The middle finger of a prosthetic hand is a flat metal bar 3 mm thick. It needs a soft body that fills a cosmetic glove and hides the bar's edges. Coordinates are from the finger pivot, in the plane of the bar.
- Back edge of the bar: (39.4, −4.5), (65.5, 12.5), (73.8, 32).
- Palm edge: (36.6, 4.5), (61.5, 17.5), (69.3, 32). The bar itself takes the pinch here and on its end, from (69.3, 32) to (73.8, 32).
- A bracket on one face of the bar ends 25.5 mm from the pivot; on the other hand of the pair it is on the other face.
- Neighbouring fingers stand 18.5 mm away on both sides.
- It goes on after the bar is mounted.
- 1,200 a year.

A soft, finger-shaped skin at this volume suits injection moulding in tinted PVC. The cover wraps the bar's back and sides and stays open toward the palm and at the tip, so it slides on from behind and is bonded, and the pinch goes straight into the metal. The bar's end, 4.5 by 3 mm, lies bare and flush with the cover's tip. Its edges and those along the palm touch the glove, and must be rounded to 0.5 mm before the cover goes on, so that they do not cut it.

It is symmetrical about the bar, so one mould serves both hands. It starts 30.5 mm from the pivot, 5 mm clear of the bracket.

The body is 10.6 mm wide at the first knuckle and narrows toward the tip. It is 2.8 mm thick behind the bar and draws in to 6.2 mm at the lips, for a rounded finger. A side core forms the slot. It is about 3.1 mm wide at the bottom and opens by 0.55° a side, so that the core draws out.

CAD program (CadQuery, mm):

```python
"""Middle finger cover."""

from math import cos, radians, sin, tan
import cadquery as cq

UP = cq.Vector(0, 0, 1)


def polar(radius, angle, centre=(0, 0)):
    return centre[0] + radius * cos(radians(angle)), centre[1] + radius * sin(radians(angle))


BAR_T = 3
LONG_JOINTS = [((36.6, 4.5), (39.4, -4.5), 10.6), ((61.5, 17.5), (65.5, 12.5), 9.6), ((69.3, 32), (73.8, 32), 8.4)]
ROOT_R = 5.5
COVER_FROM = {"index": 6, "middle": 30.5, "ring": 27.5, "little": 29}
COVER_BACK = 2.8
COVER_LIP = 6.2
COVER_PULL = 120


def station(joints, radius, x, top, width):
    """A section across the straight part of a finger."""
    end, bottom = joints[0][1]
    return (x, top), (x, (bottom + radius) * x / end - radius), width


def cover_stations(joints, radius, start):
    """The section at a finger cover's open end, and those at the knuckles and the tip."""
    (_, top), _, width = joints[0]
    return [station(joints, radius, start, top, width), *joints]


MIDDLE_STATIONS = cover_stations(LONG_JOINTS, ROOT_R, COVER_FROM["middle"])


def cover_slot(stations, pull, reach=40):
    """The slot for the bar: a blade that thickens toward its way out."""
    edge = [cq.Vector(s[1]) for s in stations]
    edge = [edge[0] + (edge[0] - edge[1]).normalized() * 4, *edge[1:-1], edge[-1] + (edge[-1] - edge[-2]).normalized() * 8]
    way = cq.Vector(polar(1, pull))
    deepest = min(p.dot(way) for p in edge)
    thin, thick = BAR_T / 2 + 0.03, BAR_T / 2 + 0.03 + 2 * reach * tan(radians(0.55))
    outline = [p - way * 0.05 for p in edge] + [edge[-1] + way * reach, edge[0] + way * reach]
    wedge = (
        cq.Workplane(cq.Plane(way * (deepest - 0.1), way, way.cross(UP)))
        .polyline([(0, -thin), (2 * reach, -thick), (2 * reach, thick), (0, thin)])
        .close()
        .extrude(150, both=True)
    )
    return (
        cq.Workplane("XY")
        .polyline([(p.x, p.y) for p in outline])
        .close()
        .extrude(BAR_T, both=True)
        .intersect(wedge)
    )


def cover_body(stations):
    """A digit cover before it is slotted: narrow lips, a broad round back, mitred knuckles and a blunt tip."""
    (a, b, width), (c, d, _) = stations[-1], stations[-2]
    a, b = cq.Vector(a), cq.Vector(b)
    along = (a + b - cq.Vector(c) - cq.Vector(d)).normalized()
    rows = [(*s, COVER_BACK) for s in stations[:-1]] + [(a - along, b - along, width, COVER_BACK), (a, b, width - 1, COVER_BACK - 0.6)]
    sections = []
    for lips, crown, wide, back in rows:
        lips, span = cq.Vector(lips), cq.Vector(crown) - cq.Vector(lips)
        length = span.Length
        side = [(0, COVER_LIP / 2), (length / 2, (COVER_LIP + 1.3 * wide) / 4.6), (length - 0.2, wide / 2), (length + 0.65 * back, 0.37 * wide)]
        section = (
            cq.Workplane(cq.Plane(lips, span, span.cross(UP)))
            .spline([*side, (length + back, 0), *[(h, -w) for h, w in side[::-1]]])
            .lineTo(-0.4, 0)
            .close()
        )
        sections.append(section.val())
    body = cq.Workplane(obj=cq.Solid.makeLoft(sections, True))
    for (lips, crown, *_), inward in ((rows[0], cq.Vector(rows[1][0]) - cq.Vector(rows[0][0])), (rows[-1], along * -1)):
        lips, crown = cq.Vector(lips), cq.Vector(crown)
        square = (crown - lips).cross(UP).normalized()
        if square.dot(inward) <= 0:
            square = square * -1
        for lean in (-0.035, 0.035):
            plane = cq.Plane((lips + crown) * 0.5 + square * 0.02, crown - lips, square + UP * lean)
            body = body.cut(cq.Workplane(plane).rect(30, 16).extrude(-2))
    return body


def digit_cover(stations, pull):
    return cover_body(stations).cut(cover_slot(stations, pull))


result = digit_cover(MIDDLE_STATIONS, COVER_PULL)
```
